This is the shaft of a finger or thumb joint in a prosthetic hand, and 9,000 are needed a year for right and left hands. It passes through a 9.2 mm wide tongue with a 3 mm bore and through a bronze bush on each side, bored 3.03 mm, whose outer bearing faces are 15.2 mm apart in recesses 6.6 mm across; an M2 screw, 5 mm long under a 5.5 mm head, closes the far end. A push on an open finger loads it with 390 N at each bush, 1.55 mm from the tongue, in sweat and splashes, and a technician must be able to take the joint apart with hand tools.

If the closing screw clamped the bushes, the joint would seize. The shank is therefore 15.4 mm long, 0.2 mm more than the bushes span, and the screw tightens against its end.

At 2.99 mm it pushes into the tongue and turns freely in the bushes. The weak section is by the tongue on the threaded side, where the M2 hole leaves a tube: 390 x 1.55 = 605 N mm on 2.1 mm3 gives about 290 MPa. Hardened 420 stainless carries that easily and gives the bronze a hard surface to run on. Salty sweat can pit it, so it is tempered below 400 °C and passivated, and runs in grease.

The thread is 5.6 mm deep, so the screw seats before it runs out. The head is 5.5 mm across and fits the bush's recess. Its 0.6 mm slot lets the shaft be held while the screw is turned. Everything else is round, so it is turned from bar.

The model, in build123d:

```python
"""Pivot sleeve."""

import math
from build123d import *

FORK_W = 14
TONGUE_W = 9.2
PIVOT_D = 3
BUSH_L = 2.3
BUSH_FLANGE_T = 0.9
BUSH_SINK = (6.6, 0.3)
SIDE_PLAY = (FORK_W - TONGUE_W) / 2 - BUSH_L  # between a tongue and each bush
BUSH_FACE = BUSH_L + BUSH_FLANGE_T - BUSH_SINK[1]
HEAD_D, HEAD_T, HEAD_SLOT = 5.5, 1.5, 0.6
SLEEVE_THREAD_L = 5.6
END_FLOAT = 0.2  # the screw tightens on the sleeve's end and leaves the bushes free
PIVOT_SPAN = TONGUE_W + 2 * (SIDE_PLAY + BUSH_FACE) + END_FLOAT
X = Vector(1, 0, 0)
Z = Vector(0, 0, 1)
CUT = Mode.SUBTRACT


def closed(corners):
    """A face from corners that are each a point, or the three points of an arc, with lines between them."""
    edges = []
    for corner, following in zip(corners, corners[1:] + corners[:1]):
        if len(corner) == 3:
            edges.append(Edge.make_three_point_arc(*corner))
        if (following[0] - corner[-1]).length > 1e-6:
            edges.append(Edge.make_line(corner[-1], following[0]))
    face = Face(Wire(edges))
    return face if face.normal_at().Z > 0 else -face


def outline(points):
    """A sketch through corners (u, v) or (u, v, fillet radius)."""
    corners = []
    for before, point, after in zip(points[-1:] + points[:-1], points, points[1:] + points[:1]):
        p = Vector(*point[:2])
        if len(point) == 2:
            corners.append([p])
            continue
        a, b = (Vector(*before[:2]) - p).normalized(), (Vector(*after[:2]) - p).normalized()
        half, r = math.acos(a.dot(b)) / 2, point[2]
        corners.append([p + a * (r / math.tan(half)), p + (a + b).normalized() * (r / math.sin(half) - r), p + b * (r / math.tan(half))])
    return closed(corners)


def oblong(u0, v0, u1, v1, r=None):
    return outline([(*p, r) if r else p for p in ((u0, v0), (u1, v0), (u1, v1), (u0, v1))])


def across(sketch, x0, x1=None):
    """A (y, z) sketch extruded from x0 to x1, or x0 wide about the middle."""
    x0, x1 = (-x0 / 2, x0 / 2) if x1 is None else (x0, x1)
    return Solid.extrude(Plane.YZ.offset(x0) * sketch, X * (x1 - x0))


def rod(at, along, d, length, draft=0):
    """A cylinder, or with draft a cone that widens on its way."""
    plane = Plane(at, z_dir=along)
    return Solid.make_cone(d / 2, d / 2 + length * math.tan(math.radians(draft)), length, plane) if draft else Solid.make_cylinder(d / 2, length, plane)


def hole(at, along, d, depth, draft=0):
    add(rod(at, along, d, depth, draft), mode=CUT)


TAP_DRILL = {2: 1.6, 2.5: 2.05, 3: 2.5, 4: 3.3, 5: 4.5, 8: 7.2, 10: 9.2}
TAP_RUNOUT = 1.2


def tapped(at, along, d, depth):
    """A blind tapped hole with its drilled run-out."""
    hole(at, along, TAP_DRILL[d], depth + TAP_RUNOUT)
    hole(at, along, d, depth)


def turned(profile):
    """Revolves a profile of (diameter, z) about z."""
    revolve(Plane.XZ * outline([(d / 2, z) for d, z in profile]), Axis.Z)


PIVOT_HEAD = [(HEAD_D, 0), (HEAD_D, HEAD_T - 0.3), (HEAD_D - 0.6, HEAD_T), (0, HEAD_T)]


def slotted(profile):
    turned(profile)
    add(across(oblong(-HEAD_SLOT / 2, HEAD_T / 2, HEAD_SLOT / 2, 2 * HEAD_T), 2 * HEAD_D), mode=CUT)


def sleeve_profile(length):
    d = PIVOT_D - 0.01
    return [(0, -length), (d - 0.4, -length), (d, 0.3 - length), (d, 0), *PIVOT_HEAD]


length = PIVOT_SPAN

with BuildPart() as sleeve:
    slotted(sleeve_profile(length))
    tapped((0, 0, -length), Z, 2, SLEEVE_THREAD_L)

result = sleeve.part
```
